This swivelling body carries the front roller of a floor robot and must also lift the nose over door thresholds 15 mm high. Heights are from the floor and offsets from the swivel axis: the robot's belly has a round socket of 46 mm diameter, open at 11 mm behind and at 17.6 mm in front, where the belly ramps up toward the nose, and with a flat roof at 26 mm. A 4 mm steel stem turns in that roof, and its head, 7 mm across and 2 mm thick, bears upward on the body at 20.5 mm. The roller is 18 mm in diameter and 20 mm wide; its 3 mm axle is 26 mm long and lies 9 mm up and 9 mm off the swivel axis. Up to 5.5 N rests on the roller, and the wheels can push the robot with about 12 N. Grit and hair are everywhere, nobody will oil it, and the yearly need is 60,000.

Acetal turns dry against the socket's roof and grips a pressed steel pin, so the body is one acetal injection moulding.

It is a dome 44 mm across, 1 mm clear of the socket all round. Below 20 mm its flank leans 25° at the sides, to hold the axle, and 45° on a flat at the front, to climb. A front at 25° would stall at the threshold: lifting 5.5 N then takes 5.5/tan 25° = 12 N before friction, which is already all the push there is. Even at a coefficient of 0.2, or 11°, it takes 5.5/tan(25° − 11°) = 22 N, 10 N more than the wheels can give. At 45° it takes 5.5/tan(45° − 11°) = 8 N. Whether that front climbs is to be tested. A threshold met well askew still touches a side first, and can stall the robot. The dome ends 4.5 mm above the floor, and its flank is cut away behind the roller.

A 9 mm boss reaches to 25.9 mm and takes the thrust on a small radius, which keeps the swivel free. The stem's hole is 3.96 mm and the axle's 2.96 mm, both for a press fit; each cheek holds up to 2.7 mm of the axle. The roller has 0.25 mm of room at each side at the axle's height, and under 0.2 mm at its top, as the walls lean in by their draft. Elsewhere the dome is hollowed to a 2 mm wall. A 2 mm slot runs up to the axle holes, and three shallow flutes mark the front.

The model, in FreeCAD:

```python
"""Caster fork."""

import math
import FreeCAD as App
import Part
from FreeCAD import Vector

DRAFT = 0.6  # degrees, on moulded walls that give no other
SOCKET_D = 46
SOCKET_Z = 26
TRAIL, CASTER_R, CASTER_W = 9, 9, 20


def outline(*points):
    """A closed wire through (point, radius) pairs; the radius rounds that corner."""
    ends, arcs = [], []
    for i, (corner, r) in enumerate(points):
        if not r:
            ends.append((corner, corner))
            arcs.append(None)
            continue
        back = (points[i - 1][0] - corner).normalize()
        ahead = (points[(i + 1) % len(points)][0] - corner).normalize()
        half = back.getAngle(ahead) / 2
        reach = r / math.tan(half)
        first, last = corner + back * reach, corner + ahead * reach
        middle = corner + (back + ahead).normalize() * (r / math.sin(half) - r)
        ends.append((first, last))
        arcs.append(Part.Arc(first, middle, last).toShape())
    edges = []
    for i, arc in enumerate(arcs):
        if arc:
            edges.append(arc)
        edges.append(Part.makeLine(ends[i][1], ends[(i + 1) % len(ends)][0]))
    return Part.Wire(edges)


def tile(w, h, r, at, z):
    x, y = at
    return outline(
        (Vector(x - w / 2, y - h / 2, z), r),
        (Vector(x + w / 2, y - h / 2, z), r),
        (Vector(x + w / 2, y + h / 2, z), r),
        (Vector(x - w / 2, y + h / 2, z), r),
    )


def prism(w, h, r, at, start, end, draft=DRAFT):
    """A tile, true to size at start, run up to end; its sides lean in by the draft."""
    lean = (end - start) * math.tan(math.radians(draft))
    top = tile(w - 2 * lean, h - 2 * lean, r - lean if r else 0, at, end)
    return Part.makeLoft([tile(w, h, r, at, start), top], True, True)


def disc(d, start, end, draft=DRAFT):
    """A disc about z, true to size at start, run up to end; its side leans in by the draft."""
    lean = (end - start) * math.tan(math.radians(draft))
    return Part.makeCone(d / 2, d / 2 - lean, end - start, Vector(0, 0, start))


def turned(*profile, seam=0):
    """A profile of (r, z, corner radius) turned about z, from the seam angle on."""
    face = Part.Face(outline(*[(Vector(x, 0, z), r) for x, z, r in profile]))
    solid = face.revolve(Vector(0, 0, 0), Vector(0, 0, 1), 360)
    return solid.rotated(Vector(0, 0, 0), Vector(0, 0, 1), seam)


FORK_TOP, FORK_RIM, STEM_HEAD_Z = SOCKET_Z - 0.1, 23, 20.5
DOME_Z, DOME_KNEE, DOME_LEAN, FRONT_LEAN = 4.5, 20, 25, 45  # both leans in degrees from upright


def fork_dome(inset, seam):
    r = SOCKET_D / 2 - 1 - inset
    foot = r - (DOME_KNEE - DOME_Z - inset) * math.tan(math.radians(DOME_LEAN))
    lean = math.radians(FRONT_LEAN)
    front = lambda z: SOCKET_D / 2 - 1 - inset / math.cos(lean) - (DOME_KNEE - z) * math.tan(lean)
    triangle = Part.makePolygon([
        Vector(-25, front(0), 0),
        Vector(-25, front(25), 0),
        Vector(-25, front(25), 25),
        Vector(-25, front(0), 0),
    ])
    ramp = Part.Face(triangle).extrude(Vector(50, 0, 0))  # leaves the flat front that climbs thresholds
    dome = turned(
        (0, DOME_Z + inset, 0),
        (foot - 0.05, DOME_Z + inset, 9 - inset),
        (r - 0.05, DOME_KNEE, 8 - inset),
        (r, FORK_RIM, 0),
        (0, FORK_RIM, 0),
        seam=seam,
    )
    return dome.cut(ramp)


def make_caster_fork():
    fork = fork_dome(0, 90)
    hollow = fork_dome(2, -90).cut([
        prism(CASTER_W + 7, 40, 4, (0, -TRAIL - 8), 4, STEM_HEAD_Z + 2),
        disc(12.4, 4, STEM_HEAD_Z + 2),
    ])
    fork = fork.cut(hollow)
    fork = fork.fuse(disc(9, STEM_HEAD_Z + 1, FORK_TOP)).removeSplitter()

    # room for the roller and the stem head
    fork = fork.cut(prism(CASTER_W + 0.6, 2 * CASTER_R + 1.6, 3, (0, -TRAIL), 4, STEM_HEAD_Z))
    fork = fork.cut(disc(8.4, 4, STEM_HEAD_Z))
    fork = fork.cut(prism(CASTER_W + 0.6, SOCKET_D / 2, 0, (0, -SOCKET_D / 2), 4, 2 * CASTER_R))  # the flank ends blunt behind the roller

    # stem hole, axle hole and the slot that leads to it
    fork = fork.cut(Part.makeCylinder(3.96 / 2, FORK_TOP - STEM_HEAD_Z, Vector(0, 0, STEM_HEAD_Z)))
    fork = fork.cut(Part.makeCylinder(2.96 / 2, 50, Vector(25, -TRAIL, CASTER_R), Vector(-1, 0, 0)))
    fork = fork.cut(prism(34, 2, 0, (0, -TRAIL), 4, CASTER_R))

    # flutes of the dome
    core = fork_dome(0.4, -90)
    for x in (-7, 0, 7):
        fork = fork.cut(prism(1, SOCKET_D / 2, 0, (x, SOCKET_D / 4), 4, 16, 1).cut(core))
    return fork.removeSplitter()


result = make_caster_fork()
Part.show(result)
```
